- Job: the back of a 19 g walking toy. It joins four legs, a gearbox and a swinging neck.
- Datum: underside z = 0, rear hip axis x = 0, x forward.
- Rear legs: 3 mm pegs from below at y ±13, from z 1.0 to 5.2. Each stands on a tab at x -3.7 to 4.8, y ±(11.0 to 14.2), with a rib at x 0, 1.8 wide, that reaches out to y ±15; tab and rib rise to z 1.0. Each leg also grips a wing of the gearbox, at z -7.0 to -4.7.
- Front legs: tabs 9.0 long, 2.8 thick and 5.1 high, at x 12.6 to 21.6, y ±(9.8 to 12.6). Each has a 2.64 mm slot, open at the top, at x 15.9.
- Gearbox: 3 mm socket at x 8.8, y 0, top face at z 1.5.
- Neck: snap fork, 3.8 wide with a 3 mm eye, turning about x -8.8, z 9.7. Each jaw has a V-shaped pawl. It needs settings 20° apart that hold against 27 N mm.
- The head tips down in front and must stop before a spinning 4.8 mm piece at x 23 to 30, z -7.
- Load: 8 N sideways on any foot; the soles are 31.5 mm below in front and 33.3 at the rear.
- Fitted by a child, without tools. Up to 60 °C. 200,000 a year.

Five plug-in joints, a hinge and a stop in one cheap piece call for an ABS moulding. It is open below, with 1.2 mm walls.

Two arched housings take the rear pegs in fluted bores 0.06 mm tight. Two boxes, 6.5 mm high, take the front tabs; small ribs crush against each tab, and a 2.7 mm bar fills its slot. A foot pull puts 8 × 31.5 = 252 N mm into a box. The boxes therefore join the spine along their length, and only the foot of each L-shaped slot beside it goes right through.

The neck swings on a 3 mm rail behind the housings, between lugs 4.1 mm apart. Its V notches lie above and below, where the mould can draw them. Fore and aft, the rail is relieved to 2.7 mm between the lugs, so that the jaws can rest at other angles.

A stud under the spine enters the gearbox. The chin rest reaches x 26.4 and stands 4.5 mm high, above the spinning piece.

The part in FreeCAD (millimetres):

```python
"""Chassis."""

import math
import FreeCAD as App
import Part
from FreeCAD import Vector

WALL, RIB = 1.2, 1.0
DRAFT, RIB_DRAFT = 1.0, 0.6
PIN_D = 3.0  # the kit's system size: rail, head bar, spigots, hip pegs and feet
GRIP, CRUSH_W, CRUSH_R, FLUTE_DEPTH = 0.06, 0.2, 0.3, 0.15  # by how much a push fit is tight, and the ribs that it crushes
PLAY = 0.1  # round a part that only lies in its seat
LEAD_IN, ROOT_R = 0.3, 0.3
OVER = 0.5  # by how much a cut or a joined feature runs past a face
HIP_Z = 31.5  # underside of the chassis, above the soles of the front feet
AXIS_Z = 24.5  # tail shaft, seam of the gearbox and underside of its wings, above the same soles
BOX_X = -11.3  # rear face of the gearbox
NECK_RISE = -2  # against the body
BARREL_L, BARREL_Y, BARREL_H, BARREL_R, BARREL_LEAN, BARREL_EDGE_R = 13.0, (2.5, 15.6), 7.5, 5.2, 10, 1.8
BARREL_WINDOW_Y = (7.7, 10.4)
AXLE_NOTCH_W, AXLE_NOTCH_H = 2.2, 3.0
SOCKET_D, SOCKET_Z, SOCKET_TOP = 5.1, 1.0, 4.0  # for the hip pegs
SPINE_X, SPINE_HALF, SPINE_H, SPINE_WINDOW_L = (3.0, 23.0), 5.8, 4.8, 4.8
SADDLE_X = (-6.0, 4.0)  # the narrow part of the spine between the barrels
SHOULDER_X, SHOULDER_Y, SHOULDER_H, SHOULDER_R, SHOULDER_EDGE_R = (10.9, SPINE_X[1]), (5.4, 13.8), 6.5, 2.0, 1.3
SLOT_X, SLOT_Y, SLOT_FOOT_X, SLOT_FOOT_Y, SLOT_R = (12.2, 20.4), (3.6, 5.9), (12.1, 14.3), (3.5, 8.6), 0.5  # only the foot goes through; the slot's floor ties the shoulder on
SPINE_RIB_X, WAIST_R = (15.9, 17.1), 0.8  # a rib across the spine, and its blends into the shoulders
CHIN_REST_X, CHIN_REST_HALF, CHIN_REST_H, CHIN_REST_R = 26.4, 6.7, 4.5, 0.4  # stops the head short of the spinning nose piece
LEG_BAR_X, LEG_BAR_Z, LEG_BAR_D = 15.9, 3.7, 2.7  # takes the fork of a front leg
LEG_WINDOW_L, LEG_WINDOW_Y = 4.2, (9.6, 12.8)
RAIL_X, RAIL_Z, RAIL_Y, RAIL_BEND, RAIL_KNEE, RAIL_FOOT_Z = -8.8, 9.7, 9.6, 3.0, 2.0, 2.2
RAIL_FRONT_X = RAIL_X + PIN_D / 2 + 0.05
RAIL_ROOT_X = -5.5  # where stays and lugs end inside the barrel's wall
LUG_R, LUG_Y = 3.2, (2.05, 3.3)
LUG_WEB = [(-10.8, 7.5), (RAIL_FRONT_X, 2.5), (RAIL_FRONT_X, 0), (RAIL_ROOT_X, 0), (-3.2, 4.2), (-6.2, 11.3)]
STUD_COLLAR_D, STUD_L, STUD_CORE_D = 4.2, 2.6, 1.8  # the stud that enters the gearbox
TAB_X = (12.6, 21.6)
TAB_Y = (9.8, 12.6)
TAB_RIB_X = (13.2, 20.0)
REAR_LEG_Y = 13.0
NOTCH_STEP, NOTCHES, NOTCH_BAND = 20, 5, 2.4  # above and below the rail; the neck clicks over at 45 N mm or more and is shaken with 27
RAIL_CORE_D, NOTCH_APEX_D, PAWL_BLUNT = 2.7, 2.6, 0.08  # the notches are square Vs, and a pawl bears on both flanks
TOP_BOSS_X = 20.1
TOP_BOSS_Z = (4.0, 8.5)

ORIGIN, X_AXIS, Y_AXIS, Z_AXIS = Vector(0, 0, 0), Vector(1, 0, 0), Vector(0, 1, 0), Vector(0, 0, 1)


def outline(corners, by=0.0, z=0.0):
    """A closed wire round these corners (x, y, radius), which run anticlockwise, moved inwards by so much."""
    points = [Vector(x, y, z) for x, y, _ in corners]
    bends = []
    for i, point in enumerate(points):
        radius = corners[i][2]
        u = (point - points[i - 1]).normalize()
        v = (points[(i + 1) % len(points)] - point).normalize()
        turn = u.cross(v).z
        side = math.copysign(1, turn)
        inwards = (v - u) * (1 / turn)
        corner = point + inwards * by
        if radius:
            r = radius - side * by
            reach = r * (1 - u.dot(v)) / abs(turn)
            middle = corner + inwards * (side * r * (1 - 1 / inwards.Length))
            bends.append((corner - u * reach, middle, corner + v * reach))
        else:
            bends.append((corner,))
    edges = []
    for i, bend in enumerate(bends):
        if len(bend) == 3:
            edges.append(Part.Arc(*bend).toShape())
        edges.append(Part.LineSegment(bend[-1], bends[(i + 1) % len(bends)][0]).toShape())
    return Part.Wire(edges)


def pad(x, y, radius=0.0):
    """The corners of a rectangle from x[0] to x[1]: one across the middle if y is a half width, a left and a right one if y is (from, to)."""
    spans = (y, (-y[1], -y[0])) if isinstance(y, tuple) else ((-y, y),)
    return [[(x[0], a, radius), (x[1], a, radius), (x[1], b, radius), (x[0], b, radius)] for a, b in spans]


def mirrored(places):
    return sorted({(x, side * y) for x, y in places for side in (1, -1)})


def discs(places, diameter, z0, z1, draft=DRAFT):
    """Round pins from z0 to z1 at these places and at their mirror images, narrowing on the way."""
    height = abs(z1 - z0)
    wide = diameter / 2
    narrow = wide - height * math.tan(math.radians(draft))
    low, high = (wide, narrow) if z1 > z0 else (narrow, wide)
    solids = []
    for x, y in mirrored(places):
        base = Vector(x, y, min(z0, z1))
        if draft:
            cone = Part.makeCone(low, high, height, base)
            cone.rotate(base, Z_AXIS, math.copysign(90, y))  # the seam faces outwards
            solids.append(cone)
        else:
            solids.append(Part.makeCylinder(wide, height, base))
    return Part.makeCompound(solids)


def sockets(places, pin, z0, z1):
    """Tight bores, fluted so that only four ribs are left to crush and the wall round them isn't strained."""
    bore = (pin - GRIP) / 2
    half = 45 - math.degrees(CRUSH_W / 2 / bore)

    def at(radius, angle):
        return Vector(radius * math.cos(math.radians(angle)), radius * math.sin(math.radians(angle)), z0)

    arcs = []
    for angle in (0, 90, 180, 270):
        arcs.append(Part.Arc(at(bore, angle - half), at(bore + FLUTE_DEPTH, angle), at(bore, angle + half)))
        arcs.append(Part.Arc(at(bore, angle + half), at(bore, angle + 45), at(bore, angle + 90 - half)))
    socket = Part.Face(Part.Wire([arc.toShape() for arc in arcs])).extrude(Vector(0, 0, z1 - z0))
    return Part.makeCompound([socket.translated(Vector(x, y, 0)) for x, y in mirrored(places)])


def drafted(outlines, z0, z1, draft=DRAFT):
    """Solids on these outlines from z0 to z1, narrowing on the way."""
    by = abs(z1 - z0) * math.tan(math.radians(draft))
    return Part.makeCompound([Part.makeLoft([outline(c, 0, z0), outline(c, by, z1)], True, True) for c in outlines])


def upright(wire, y0, y1):
    """Extrudes a wire, drawn in x and z, from y0 to y1."""
    face = Part.Face(wire).rotated(ORIGIN, X_AXIS, 90).translated(Vector(0, y0, 0))
    return face.extrude(Vector(0, y1 - y0, 0))


def around(middle, length):
    return middle - length / 2, middle + length / 2


def inset(span, by):
    return span[0] + by, span[1] - by


def cross_bar(x, z, diameter, length):
    """A cylinder along y, across the middle."""
    bar = Part.makeCylinder(diameter / 2, length, Vector(x, -length / 2, z), Y_AXIS)
    return bar.rotated(Vector(x, 0, z), Y_AXIS, 90)


def pegs(places, diameter, top, length):
    """Pegs that point down, with a lead-in."""
    return [
        discs(places, diameter, top, top - length + LEAD_IN, 0),
        discs(places, diameter, top - length + LEAD_IN, top - length, 30),
    ]


STUD, STUD_TOP = [(BOX_X + TOP_BOSS_X, 0)], AXIS_Z + TOP_BOSS_Z[1] - HIP_Z
HIP_SOCKETS = [(0, REAR_LEG_Y)]


def barrel(wall):
    """The two arched housings of the rear legs, or the room inside their wall."""
    half, height, radius = BARREL_L / 2 - wall, BARREL_H - wall, BARREL_R - wall
    top = half - height * math.tan(math.radians(BARREL_LEAN))
    arch = outline([(-half, 0, 0), (half, 0, 0), (top, height, radius), (-top, height, radius)])
    part = upright(arch, -BARREL_Y[1] - OVER, BARREL_Y[1] + OVER)
    part = part.common(drafted(pad(around(0, 2 * BARREL_L), inset(BARREL_Y, wall)), 0, BARREL_H + OVER))
    edges = [e for e in part.Edges if abs(e.CenterOfMass.y) > BARREL_Y[1] - wall - OVER and e.CenterOfMass.z > OVER]
    return part.makeFillet(BARREL_EDGE_R - wall, edges)


def under_rail():
    """All that lies below the middle line of the rail and between those of its stays."""
    arch = outline([(-RAIL_Y, 0, 0), (RAIL_Y, 0, 0), (RAIL_Y, RAIL_Z, RAIL_BEND), (-RAIL_Y, RAIL_Z, RAIL_BEND)])
    return upright(arch, -RAIL_FRONT_X, -RAIL_FRONT_X + 2 * LUG_R).rotated(ORIGIN, Z_AXIS, 90)


def over_knee():
    """All that lies ahead of the middle line of the stays and above that of their feet."""
    front, top = RAIL_X + 2 * RAIL_KNEE, RAIL_FOOT_Z + RAIL_Z
    corner = outline([(RAIL_X, RAIL_FOOT_Z, RAIL_KNEE), (front, RAIL_FOOT_Z, 0), (front, top, 0), (RAIL_X, top, 0)])
    return upright(corner, -BARREL_Y[1], BARREL_Y[1])


def lug():
    """One of the two plates that guide the neck, drafted both ways from the parting line."""
    behind = RAIL_X - 2 * LUG_R
    disc = Part.makeCylinder(LUG_R, RAIL_Y, Vector(RAIL_X, 0, RAIL_Z), Y_AXIS)
    web = upright(outline([(x, z, 0) for x, z in LUG_WEB]), 0, RAIL_Y)
    foot_y = inset(LUG_Y, -RAIL_Z * math.tan(math.radians(RIB_DRAFT)))
    room = drafted(pad((behind, 0), foot_y), 0, RAIL_Z + LUG_R + OVER, RIB_DRAFT)
    room = room.cut(drafted(pad((behind - OVER, RAIL_FRONT_X), RAIL_Y), 0, RAIL_Z, 0))
    room = room.fuse(drafted(pad((behind, RAIL_ROOT_X), LUG_Y), RAIL_Z, 0, RIB_DRAFT))
    return disc.fuse(web).common(room)


def rail_notches():
    """The rail between the lugs: notched above and below, where the mould draws, and relieved so that the jaws rest at any other angle."""
    length = sum(LUG_Y)
    band = Part.makeBox(NOTCH_BAND, 2 * PIN_D, length, Vector(-NOTCH_BAND / 2, -PIN_D, 0))
    section = Part.makeCylinder(PIN_D / 2, length).common(band)
    apex, blunt = NOTCH_APEX_D / 2, PAWL_BLUNT / 2
    wedge = Part.Face(outline([
        (apex + blunt, -blunt, 0), (apex + OVER, -OVER, 0), (apex + OVER, OVER, 0), (apex + blunt, blunt, 0),
    ])).extrude(Vector(0, 0, length))
    angles = [side + NECK_RISE + (k - NOTCHES // 2) * NOTCH_STEP for k in range(NOTCHES) for side in (90, 270)]
    section = section.cut([wedge.rotated(ORIGIN, Z_AXIS, angle) for angle in angles])
    core = Part.makeCylinder(RAIL_CORE_D / 2, length)
    core.rotate(ORIGIN, Z_AXIS, 90 + NECK_RISE + NOTCH_STEP / 2)  # the seam lies between two notches
    section = section.fuse(core).removeSplitter()
    return section.rotated(ORIGIN, X_AXIS, 90).translated(Vector(RAIL_X, length / 2, RAIL_Z))


def rail():
    """The round rail that the neck swings on, with its two stays and guide lugs."""
    shoulder, knee, fill = RAIL_Z - RAIL_BEND, RAIL_FOOT_Z + RAIL_KNEE, (PIN_D - PLAY) / 2
    s = math.sqrt(0.5)
    start = Vector(RAIL_X, sum(LUG_Y) / 2, RAIL_Z)
    bend_from = Vector(RAIL_X, RAIL_Y - RAIL_BEND, RAIL_Z)
    bend_middle = Vector(RAIL_X, RAIL_Y - RAIL_BEND + RAIL_BEND * s, shoulder + RAIL_BEND * s)
    bend_to = Vector(RAIL_X, RAIL_Y, shoulder)
    knee_from = Vector(RAIL_X, RAIL_Y, knee)
    knee_middle = Vector(RAIL_X + RAIL_KNEE - RAIL_KNEE * s, RAIL_Y, knee - RAIL_KNEE * s)
    knee_to = Vector(RAIL_X + RAIL_KNEE, RAIL_Y, RAIL_FOOT_Z)
    path = Part.Wire([
        Part.LineSegment(start, bend_from).toShape(),
        Part.Arc(bend_from, bend_middle, bend_to).toShape(),
        Part.LineSegment(bend_to, knee_from).toShape(),
        Part.Arc(knee_from, knee_middle, knee_to).toShape(),
        Part.LineSegment(knee_to, Vector(RAIL_ROOT_X + OVER, RAIL_Y, RAIL_FOOT_Z)).toShape(),
    ])
    profile = Part.Wire([Part.makeCircle(PIN_D / 2, start, Y_AXIS)])
    profile.rotate(start, Y_AXIS, 45)
    stay = path.makePipeShell([profile], True, False)
    # the inner front corner of each stay is square, as no steel can reach it
    corners = under_rail().common(over_knee())
    corners = corners.common(drafted(pad(around(RAIL_X, 2 * fill), around(RAIL_Y, 2 * fill)), 0, RAIL_Z, 0))
    feet = drafted(pad((RAIL_FRONT_X, RAIL_ROOT_X), around(RAIL_Y, PIN_D + 2 * PLAY)), 0, RAIL_FOOT_Z)
    guide = lug()
    return stay.multiFuse([
        stay.mirror(ORIGIN, Y_AXIS), corners, feet, guide, guide.mirror(ORIGIN, Y_AXIS), rail_notches(),
    ])


def chassis_skin():
    (x0, x1), (y0, y1) = SHOULDER_X, SHOULDER_Y
    shoulder = drafted([[(x0, y0, 0), (x1, y0, 0), (x1, y1, SHOULDER_R), (x0, y1, SHOULDER_R)]], 0, SHOULDER_H)
    shoulder = shoulder.makeFillet(SHOULDER_EDGE_R, [e for e in shoulder.Edges if e.CenterOfMass.z > SHOULDER_H - OVER])
    chin_rest = drafted(pad((SPINE_X[1] - WALL, CHIN_REST_X), CHIN_REST_HALF, CHIN_REST_R + LEAD_IN), 0, CHIN_REST_H)
    chin_rest = chin_rest.makeFillet(CHIN_REST_R, [e for e in chin_rest.Edges if e.CenterOfMass.z > CHIN_REST_H - OVER])
    wide = SLOT_FOOT_Y[1]
    spine = drafted([[
        (SPINE_X[0], -SPINE_HALF, 0), (x0, -SPINE_HALF, WAIST_R), (x0, -wide, 0), (SPINE_X[1], -wide, 0),
        (SPINE_X[1], wide, 0), (x0, wide, 0), (x0, SPINE_HALF, WAIST_R), (SPINE_X[0], SPINE_HALF, 0),
    ]], 0, SPINE_H)
    saddle = drafted(pad(SADDLE_X, BARREL_Y[0] + WALL / 2), 0, SPINE_H)
    return spine.multiFuse([shoulder, shoulder.mirror(ORIGIN, Y_AXIS), chin_rest, barrel(0), saddle, rail()])


def chassis_room():
    legs = barrel(WALL).cut(discs(HIP_SOCKETS, SOCKET_D, BARREL_H, SOCKET_Z))
    bores = sockets(HIP_SOCKETS, PIN_D, SOCKET_Z, SOCKET_TOP)
    lead_ins = discs(HIP_SOCKETS, PIN_D + LEAD_IN, SOCKET_Z, SOCKET_Z + LEAD_IN, 40)

    # notches in the end walls, for the ribs of the rear legs
    r = AXLE_NOTCH_W / 2
    left, right = Vector(-r, AXLE_NOTCH_H - r, 0), Vector(r, AXLE_NOTCH_H - r, 0)
    sides = Part.makePolygon([left, Vector(-r, 0, 0), Vector(r, 0, 0), right])
    arch = Part.Arc(right, Vector(0, AXLE_NOTCH_H, 0), left).toShape()
    notch = upright(Part.Wire(sides.Edges + [arch]), REAR_LEG_Y, BARREL_Y[1] + OVER)

    # under the spine
    spine = drafted(pad((SADDLE_X[0] + WALL, BARREL_L / 2 + WALL), BARREL_Y[0] - PLAY), 0, SPINE_H - WALL)
    spine = spine.multiFuse([
        drafted(pad((BARREL_L / 2, SHOULDER_X[0]), SPINE_HALF - WALL, ROOT_R), 0, SPINE_H - WALL),
        # its side walls step in and run on past the slots
        drafted(pad((SHOULDER_X[0] - WALL, SPINE_RIB_X[0]), SLOT_Y[0] - WALL, ROOT_R), 0, SPINE_H - WALL),
        drafted(pad((SPINE_RIB_X[1], SLOT_X[1]), SLOT_Y[0] - WALL, ROOT_R), 0, SPINE_H - WALL),
        drafted(pad((SLOT_X[1] + WALL, CHIN_REST_X - WALL), CHIN_REST_HALF - WALL, ROOT_R), 0, CHIN_REST_H - WALL),
    ])
    spine = spine.cut(discs(STUD, STUD_COLLAR_D, SPINE_H, STUD_TOP))

    shoulders = drafted(pad((SLOT_FOOT_X[1] + RIB, TAB_X[1]), (SLOT_Y[1] + RIB, TAB_Y[0] - PLAY - RIB)), 0, SHOULDER_H - WALL)

    # pockets for the tabs of the front legs, with crush ribs on both walls, and the windows above their bars
    tabs = drafted(pad(inset(TAB_X, -PLAY), inset(TAB_Y, -PLAY)), 0, SHOULDER_H - WALL, RIB_DRAFT)
    tabs = tabs.fuse(drafted(pad(around(LEG_BAR_X, LEG_WINDOW_L), LEG_WINDOW_Y, SLOT_R), SHOULDER_H, LEG_BAR_Z))
    ribs = [(x, y) for x in TAB_RIB_X for y in inset(TAB_Y, GRIP / 2 - CRUSH_R)]
    tabs = tabs.cut(discs(ribs, 2 * CRUSH_R, LEAD_IN, SHOULDER_H, 0))
    tabs = tabs.cut(cross_bar(LEG_BAR_X, LEG_BAR_Z, LEG_BAR_D, 2 * SHOULDER_Y[1]))

    return legs.multiFuse([bores, lead_ins, notch, notch.mirror(ORIGIN, Y_AXIS), spine, shoulders, tabs])


def chassis_windows():
    slots = drafted(pad(SLOT_X, SLOT_Y, SLOT_R), SHOULDER_H + OVER, WALL)
    return slots.multiFuse([
        drafted(pad(SLOT_FOOT_X, SLOT_FOOT_Y, SLOT_R), SHOULDER_H + OVER, -OVER),
        drafted(pad(around(0, SPINE_WINDOW_L), BARREL_Y[0] - 2 * PLAY), SPINE_H + OVER, SPINE_H - WALL - OVER),
        drafted(pad(around(0, AXLE_NOTCH_W), BARREL_WINDOW_Y), BARREL_H + OVER, BARREL_H - WALL - OVER),
        discs(HIP_SOCKETS, PIN_D + LEAD_IN, BARREL_H + OVER, SOCKET_TOP),
        discs(STUD, STUD_CORE_D, SPINE_H + OVER, STUD_TOP - RIB, 3),
    ])


part = chassis_skin().cut(chassis_room())
part = part.multiFuse(pegs(STUD, PIN_D, STUD_TOP, STUD_L))
part = part.cut(chassis_windows())

result = part.removeSplitter()
Part.show(result)
```
